The turning table of a welding positioner is earthed by a sliding brass pin, 11.92 mm across and 16 mm long, which a spring of 11 mm outside diameter presses upward with about 16 N. This part guides pin and spring and passes the current on to an M6 x 35 screw, which comes from below through a 1 mm cable lug and a 25 mm steel deck. The table's underside runs 39 mm above the deck, a reducer's flange begins 17 mm from the pin's axis, and welding dust is about; 120 are needed yearly.

Current and sliding both suit brass, and free-cutting C360 turns quickly, so the holder is one turned cup, 22 mm across and 34 mm high. That leaves 5 mm to the moving table and 6 mm to the reducer. The 12 mm bore gives the pin 0.08 mm of play and guides 11 mm of its length when it touches the table. Below the bore, a 10 mm floor is tapped M6: the screw reaches 9 mm into it, so its tip stays out of the spring's way. Between floor and pin the spring has 13 mm. Half-millimetre chamfers at the mouth help the pin in.

The model, in build123d:

```python
"""Contact holder."""

from types import SimpleNamespace as Sizes
from build123d import *

LEAD_IN = 0.5
CONTACT = Sizes(at=(0, 112), d=12, holder=(22, 34), long=16, floor=10, spring=(11, 1, 22))


class R(float):
    """Marks a corner of an outline as rounded; a plain number chamfers it."""


def outline(points, plane=Plane.XY):
    with BuildSketch(plane) as sketch:
        area = sum(a[0] * b[1] - a[1] * b[0] for a, b in zip(points, [*points[1:], points[0]]))
        Polygon(*[p[:2] for p in points][:: 1 if area > 0 else -1], align=None)
        for x, y, size in (p for p in points if len(p) == 3):
            corner = sketch.vertices().sort_by_distance((x, y, 0))[0]
            (fillet if isinstance(size, R) else chamfer)(corner, float(size))
    return sketch.sketch


def turned(points, mode=Mode.ADD):
    """Revolves (radius, z) points about z."""
    revolve(outline(points, Plane.XZ), Axis.Z, mode=mode)


(d, long), bore = CONTACT.holder, CONTACT.d / 2
with BuildPart() as part:
    turned([(3, 0), (d / 2, 0, LEAD_IN), (d / 2, long, LEAD_IN), (bore, long, LEAD_IN), (bore, CONTACT.floor), (3, CONTACT.floor)])

result = part.part
```
